- In a robot arm's first joint, this part ties the reducer to its motor and seats both in the arm's base. Distances run rearward from the reducer's flange face.
- Reducer: 142 mm flange, 100 mm pilot 10 mm long, twelve M5 screws on 132 mm. On the same circle are a 5 mm dowel at 45° and two M3 screws at 15° and 195°, which hold the unit together before fitting.
- Base: seat at 7 mm, with a 116 mm bore behind it.
- Stator: 100 mm diameter, 25 mm long, front at 28 mm; its 95 mm end winding stands 6 mm forward.
- Shaft bearing 25 x 37 x 7 mm, front at 11.5 mm, held both ways.
- Rear bearing bracket at 62.5 mm: 100 mm spigot, 2 mm long, and four M3 screws on 107 mm, the first at 20°.
- 430 N m peak passes from reducer to base; motor heat must get out.
- 200 a year, indoors behind seals.

Everything here is concentric, so the part is turned from 6061-T6 bar, which also conducts the stator's heat to the base.

- A 7 mm flange is clamped between reducer and base. With 5 kN in each M5 screw, friction holds 12 x 5,000 x 0.15 x 0.066 = 594 N m, above the 430 N m peak.
- The reducer's pilot enters a 100.04 mm recess. Since that centres it, the dowel passes through a radial slot with 0.6 mm of travel and only sets the angle.
- The 114 mm barrel passes the base's bore and leaves a 7 mm wall round the stator. The rear M3 threads lie in the middle of that wall.
- The stator is bonded into a 100.05 mm bore against a ledge. The ledge opens to 96.6 mm, clear of the end winding.
- A 1 mm lip stops the bearing in front and a snap-ring groove holds it behind.

The part in CadQuery (millimetres):

```python
"""Motor housing 32."""

import cadquery as cq

REDUCER_SCREWS = 12
KEEPERS = 2
POSTS = 4
KEEPER_ANGLE = 15
PIN_ANGLE = 45
CARRIER_ANGLE = 20
SLIP, SEAT_PLAY = 0.04, 0.08  # on the diameter: between turned faces; where one is milled
PIN_TRAVEL = 0.6  # the pilot centres the reducer, so its dowel passes the motor housing in a radial slot and bears on the flanks alone
RACE_PLAY = 0.02
LEAD_IN = 0.5
RUN_GAP = 0.5
BEARING_LIP, CARRIER_SPIGOT = 1, 2
GROOVE_WIDTH = 1.25
GROOVE_DEPTH = 0.4
CLIP_ROOM = 2.5


class LARGE:  # J1
    """A cartridge's sizes, with the levels of its stack worked out from the reducer backward."""
    od, pcd, screw, pin, keeper, pilot, depth = 142, 132, (5, 35), (5, 20), (3, 12), 100, 10
    flange, seat_bore = 7, 116
    stator, stack, heads, rim, housing, rear_pcd, rear_screw = 100, 25, 6, 2.5, 114, 107, (3, 12)
    race, race_width = 37, 7

    recess = -depth - RUN_GAP
    front = recess - BEARING_LIP
    collar = front - race_width
    wall = collar - CLIP_ROOM
    stack_top = wall - 1 - heads
    stack_end = stack_top - stack
    coil_end = stack_end - heads
    carrier = coil_end - 1.5
    housing_end = carrier - CARRIER_SPIGOT


CLEARANCE = {2.5: 2.9, 3: 3.4, 4: 4.5, 5: 5.5, 6: 6.6, 8: 9}


def half_section(points):
    """The sketch of a turned piece, from (diameter, z) corners; a third number is a chamfer."""
    flat, outline = [cq.Vector(d / 2, z) for d, z, *_ in points], []
    for k, (corner, (_, _, *edge)) in enumerate(zip(flat, points)):
        outline += [corner + (flat[n % len(flat)] - corner).normalized() * edge[0] for n in (k - 1, k + 1)] if edge else [corner]
    return cq.Workplane("XZ").polyline(outline).close()


def ring_profile(outside, bore, z0, z1):
    return [(bore, z1), (outside, z1), (outside, z0), (bore, z0)]


REAR_THREAD = 8


def motor_housing_profile(s):
    """The reducer's pilot lies in a recess, or on the smallest size round a spigot."""
    lip, ledge, seat, pilot = s.race - 3, s.stator - 2 * s.rim + 1.6, s.stator + 0.05, s.seat_bore - SEAT_PLAY
    race, belly = s.race + RACE_PLAY, min(-s.flange - 4, s.recess)
    centring = [(s.pilot + SLIP, s.recess), (s.pilot + SLIP, 0, LEAD_IN)] if s.depth > 0 else [(s.pilot - SLIP, s.recess, LEAD_IN), (s.pilot - SLIP, 0)]
    return [(lip, s.recess), *centring, (s.od, 0, 0.3), (s.od, -s.flange, LEAD_IN), (pilot, -s.flange),
            (pilot, belly), (s.housing, belly - (s.seat_bore - s.housing) / 2 - 1), (s.housing, s.housing_end, 0.3), (seat, s.housing_end, LEAD_IN), (seat, s.stack_top),
            (ledge, s.stack_top), (ledge, s.wall), (race, s.wall, 0.3), (race, s.front), (lip, s.front)]


def bore_groove(s):
    """For the snap ring behind the front bearing: diameter at its floor and at its mouth, and its two walls."""
    return s.race + 2 * GROOVE_DEPTH, s.race - 1, s.collar - GROOVE_WIDTH, s.collar


s = LARGE

housing = half_section(motor_housing_profile(s)).revolve(360, (0, 0, 0), (0, 1, 0))
housing = housing.cut(half_section(ring_profile(*bore_groove(s))).revolve(360, (0, 0, 0), (0, 1, 0)))

flange_face = cq.Workplane("XY")
rear_face = cq.Workplane("XY", origin=(0, 0, s.housing_end))

result = (
    housing
    .copyWorkplane(flange_face)
    .polarArray(s.pcd / 2, 0, 360, REDUCER_SCREWS)
    .circle(CLEARANCE[s.screw[0]] / 2)
    .cutBlind(-s.flange)
    .copyWorkplane(flange_face)
    .polarArray(s.pcd / 2, KEEPER_ANGLE, 360, KEEPERS)
    .circle(s.keeper[0] / 2)
    .cutBlind(-s.flange)
    .copyWorkplane(flange_face)
    .polarArray(s.pcd / 2, PIN_ANGLE, 360, 1)
    .slot2D(PIN_TRAVEL + s.pin[0] + SLIP, s.pin[0] + SLIP)
    .cutBlind(-s.flange)
    .copyWorkplane(rear_face)
    .polarArray(s.rear_pcd / 2, CARRIER_ANGLE, 360, POSTS)
    .circle(s.rear_screw[0] / 2)
    .cutBlind(REAR_THREAD)
)
```
